On a calf machine the user holds two handles that hang from the padded arms. This is the one on the user's left.

Datum: the arm's centre line at the handle's station. Axes: outward, up square to the arm, forward along the arm. The user faces backwards along it.

- The arm is a 50 mm square tube with a 2.5 mm wall. The handle is welded to it.
- The hand holds a straight length between (172, 24, -180) and (156, -258, -346) mm.
- The way there must stay outside the user's shoulder, about 170 mm outward.
- A rubber sleeve at least 3 mm thick covers the handle from 34 mm outward to its end. The hand should feel 30 to 35 mm in all.
- Load: a user hanging on it, 670 N straight down. It acts 300 mm behind and 96 mm outside the weld on the arm's outer face, measured level.
- Indoors, with sweat; 300 a year.

Round tube of 25 mm leaves room for the rubber within the size a hand likes. One length, bent twice, runs outward, then back past the shoulder, then down to the hand. Both bends have a 50 mm radius, twice the diameter, so one die makes them.

The weld at the arm is the critical place. The load twists the tube there with about 189 Nm and bends it with 94 Nm. With a 3 mm wall that is 92 MPa in shear and 92 MPa in bending, or 184 MPa combined. Mild steel with a yield stress of 235 MPa would leave too little, so the tube is S355.

The tube runs through both side walls of the arm, 50 mm in all, and is welded at each. The twist then goes into two walls instead of one thin face. The handle is powder coated together with the arm.

The part in OpenSCAD (millimetres):

```openscad
// Left handle.

$fn = 96;

TUBE = 50;
HALF = TUBE / 2;
HANDLE_D = 25;
HANDLE_WALL = 3;
HANDLE_BEND = 50;
HANDLE_CORNERS = [[172, 0, 0], [172, 24, -180], [156, -258, -346]]; // outward, up and forward from the arm's axis
BEND_STEP = 2; // degrees per facet along a bend
eps = 0.01;

function handle_line(side, start) =
    [for (p = concat([[start, 0, 0]], HANDLE_CORNERS)) [side * p[0], p[1], p[2]]];

side = -1;
start = -HALF;
outside = HANDLE_D;
bore = HANDLE_D - 2 * HANDLE_WALL;

path = handle_line(side, start);
last = len(path) - 1;

function unit(v) = v / norm(v);

// v turned about a unit axis through the origin
function turn(v, axis, a) =
    v * cos(a) + cross(axis, v) * sin(a) + axis * (axis * v) * (1 - cos(a));

// Direction of the straight run that leaves point i
function run(i) = unit(path[i + 1] - path[i]);

// Axis and angle of the bend at corner i
function bend_axis(i) = unit(cross(run(i - 1), run(i)));
function bend_angle(i) = acos(run(i - 1) * run(i));

// Reference direction across the tube, carried round the bends without twist
function across(i) =
    i == 0 ? [0, 0, 1] : turn(across(i - 1), bend_axis(i), bend_angle(i));

// Stations round the bend at corner i, each [centre, direction, across]
function bend(i) =
    let (
        d = run(i - 1),
        w = across(i - 1),
        axis = bend_axis(i),
        angle = bend_angle(i),
        inward = cross(axis, d),
        begin = path[i] - d * HANDLE_BEND * tan(angle / 2),
        steps = ceil(angle / BEND_STEP)
    )
    [for (k = [0 : steps])
        let (a = angle * k / steps)
        [
            begin + HANDLE_BEND * (sin(a) * d + (1 - cos(a)) * inward),
            turn(d, axis, a),
            turn(w, axis, a)
        ]
    ];

// Round bar along the path, lengthened by extra at both ends
module bar(d, extra = 0) {
    stations = concat(
        [[path[0] - extra * run(0), run(0), across(0)]],
        [for (i = [1 : last - 1]) each bend(i)],
        [[path[last] + extra * run(last - 1), run(last - 1), across(last - 1)]]
    );
    n = $fn;
    rings = len(stations);

    polyhedron(
        points = [
            for (s = stations, k = [0 : n - 1])
                let (a = 360 * k / n)
                s[0] + d / 2 * (cos(a) * s[2] + sin(a) * cross(s[1], s[2]))
        ],
        faces = concat(
            [[for (k = [0 : n - 1]) k]],
            [for (i = [0 : rings - 2], k = [0 : n - 1])
                let (next = (k + 1) % n)
                [i * n + k, (i + 1) * n + k, (i + 1) * n + next, i * n + next]],
            [[for (k = [n - 1 : -1 : 0]) (rings - 1) * n + k]]
        ),
        convexity = 6
    );
}

difference() {
    bar(outside);
    bar(bore, eps);
}
```
